Our drone has two antenna masts that look the same once they are off the craft, but the left and right antennas must not be swapped or the heading reads backwards. I want something fixed to one mast only that shows at a glance which it is. It should also cover the open glue joint at the mast's base, where dirt collects.

The mast is a 10 mm tube glued into a yellow printed foot. The foot ends in a round boss, 16 mm across. Measured down from the boss's top, its outside is plain for 7.7 mm; below that, two ribs begin. The part goes on over the free top of the mast, 183 mm above the boss, before the antenna is fitted. It carries no load. 40 a year.

A cap that drops down the mast and sits on the boss does both jobs. It is black, so it stands out against the yellow foot.

Its skirt is 7 mm deep and stops 0.7 mm short of the ribs, so the lip lands on the boss first. It has a 16.2 mm bore for an easy fit and for glue. Above it a 2 mm lip closes in to 10.2 mm round the mast and covers the joint. The outside is 18.5 mm, which leaves a wall of 1.15 mm, enough for a part without load. A 0.6 mm chamfer breaks the top edge.

Everything is round, so it can be glued on at any angle. It is printed in PETG standing on its lip; the skirt then rises straight up and needs no support. Forty a year would not justify any tool.

The part in FreeCAD (millimetres):

```python
"""Mast collar."""

import FreeCAD as App
import Part
from FreeCAD import Vector

PRINT_PLAY = 0.2
MAST_D = 10
FOOT_BOSS = (16, 23)
MAST_COLLAR = (18.5, 9, 2)


def turned(*outline):
    """A solid of revolution about z from its (radius, height) outline."""
    points = [Vector(r, 0, z) for r, z in outline]
    profile = Part.Face(Part.makePolygon(points + points[:1]))
    return profile.revolve(Vector(0, 0, 0), Vector(0, 0, 1), 360)


(d, h, lip), boss, bore = MAST_COLLAR, (FOOT_BOSS[0] + PRINT_PLAY) / 2, (MAST_D + PRINT_PLAY) / 2

result = turned((boss, lip - h), (d / 2, lip - h), (d / 2, lip - 0.6), (d / 2 - 0.6, lip), (bore, lip), (bore, 0), (boss, 0))
Part.show(result)
```
